A slider's motor hangs on an end plate and is slid sideways to tension a belt. Design the piece between motor and plate. Datum: the motor's axis and the plate's face.

The motor is a NEMA 23: 56.4 mm square with 4 mm chamfers at its corners, 38.1 mm pilot 1.6 mm high, M4 threads on a 47.14 mm square, 1 kg. Its 36 mm shaft must reach at least 30 mm past the plate's face, through a 36 mm window. M4 bolts come through slots in the plate at (±32.5, ±21) and stand 9.2 mm out of it. On the far side a tubular cover, 78 x 62 mm, is held by long M3 screws at (±35.5, ±27.5) that enter by 9 mm.

The belt pulls with 78 N, 22.5 mm behind the face. With the motor pushed 6.5 mm in to fit the belt, the slider's body leaves 39.5 mm beside the axis, and the plate is 63 mm high. 2,000 pieces yearly.

A flat-sided block with holes from two faces suits milling from 6061-T6 bar, anodised afterwards. Its outline is that of the cover, 78 x 62 mm, so the two run on flush.

The motor bolts to a floor only 4 mm thick, which lets the shaft reach 32 mm past the plate's face. The bracket has to slide on the plate, so the motor's four screws are countersunk, with their heads 0.2 mm below the face. A 38.1 mm bore takes the pilot and puts the shaft on centre.

The motor sinks into a pocket of 57.4 mm with 0.5 mm of air at each side and 0.4 mm in the 5.5 mm corner rounds. That leaves only 2.3 mm of wall above and below but 10.3 mm at the sides, and the tension bolts go there. They have 11 mm of thread from the plate's side. The cover's screws have 10.5 mm from the other, in the corners. A length of 25 mm holds both sets.

CAD program (CadQuery, mm):

```python
"""Motor bracket."""

import math
import cadquery as cq

PITCH = {2: 0.4, 3: 0.5, 4: 0.7, 5: 0.8}  # ISO metric coarse
CLEAR = {2: 2.2, 3: 3.4, 4: 4.5}  # ISO 273 medium; fine for M2
LEAD_IN, SEAT_LEAD_IN = 0.3, 0.5
DRILL_POINT = 118
MOTOR_SINK_D = 9.4
TENSION_BOLTS = [(a * 32.5, b * 21) for a in (-1, 1) for b in (-1, 1)]
TENSION_THREAD = 11
POD_WIDTH = 78
POD_HEIGHT = 62
POD_R = 2
BRACKET_LENGTH = 25
END_CAP_SCREWS = [(a * 35.5, b * 27.5) for a in (-1, 1) for b in (-1, 1)]
END_CAP_THREAD = 10.5
BRACKET_FLOOR, MOTOR_POCKET, MOTOR_POCKET_R = 4, 57.4, 5.5
MOTOR_BOLT_PITCH = 47.14
MOTOR_PILOT_D = 38.1


def drill_depth(m, thread):
    return thread + 3 * PITCH[m]


def tapped(m, thread):
    """The room of a blind tapped hole below z = 0, with a chamfered mouth and a drill's point."""
    core = (m - PITCH[m]) / 2
    depth = drill_depth(m, thread)
    cone = core / math.tan(math.radians(DRILL_POINT / 2))
    return (
        cq.Workplane("XZ")
        .polyline(
            [
                (0, 0),
                (m / 2 + LEAD_IN, 0),
                (m / 2, -LEAD_IN),
                (m / 2, -thread),
                (core, -thread),
                (core, -depth),
                (0, -depth - cone),
            ]
        )
        .close()
        .revolve(360, (0, 0), (0, 1))
        .val()
    )


UP = (0, 0, 1)
DOWN = (0, 0, -1)


def tapped_holes(m, thread, way, z, points):
    """Tapped holes at points, from a face at height z that looks along way."""
    room = tapped(m, thread)
    return (
        cq.Workplane(cq.Plane(origin=(0, 0, z), xDir=(1, 0, 0), normal=way))
        .pushPoints(points)
        .eachpoint(lambda loc: room.moved(loc), True)
    )


pocket = (
    cq.Workplane("XY", origin=(0, 0, BRACKET_FLOOR))
    .box(MOTOR_POCKET, MOTOR_POCKET, BRACKET_LENGTH, centered=(True, True, False))
    .edges("|Z")
    .fillet(MOTOR_POCKET_R)
)

bracket = (
    cq.Workplane("XY")
    .box(POD_WIDTH, POD_HEIGHT, BRACKET_LENGTH, centered=(True, True, False))
    .edges("|Z")
    .fillet(POD_R)
    .cut(pocket)
)

# NEMA 23 face: pilot and four screws
bracket = (
    bracket.faces("<Z[1]")
    .workplane(origin=(0, 0, BRACKET_FLOOR))
    .cskHole(MOTOR_PILOT_D, MOTOR_PILOT_D + 2 * SEAT_LEAD_IN, 90)
    .faces("<Z")
    .workplane(origin=(0, 0, 0))
    .rect(MOTOR_BOLT_PITCH, MOTOR_BOLT_PITCH, forConstruction=True)
    .vertices()
    .cskHole(CLEAR[4], MOTOR_SINK_D, 90)
)

bracket = bracket.cut(tapped_holes(4, TENSION_THREAD, DOWN, 0, TENSION_BOLTS))
bracket = bracket.cut(tapped_holes(3, END_CAP_THREAD, UP, BRACKET_LENGTH, END_CAP_SCREWS))

result = bracket
```
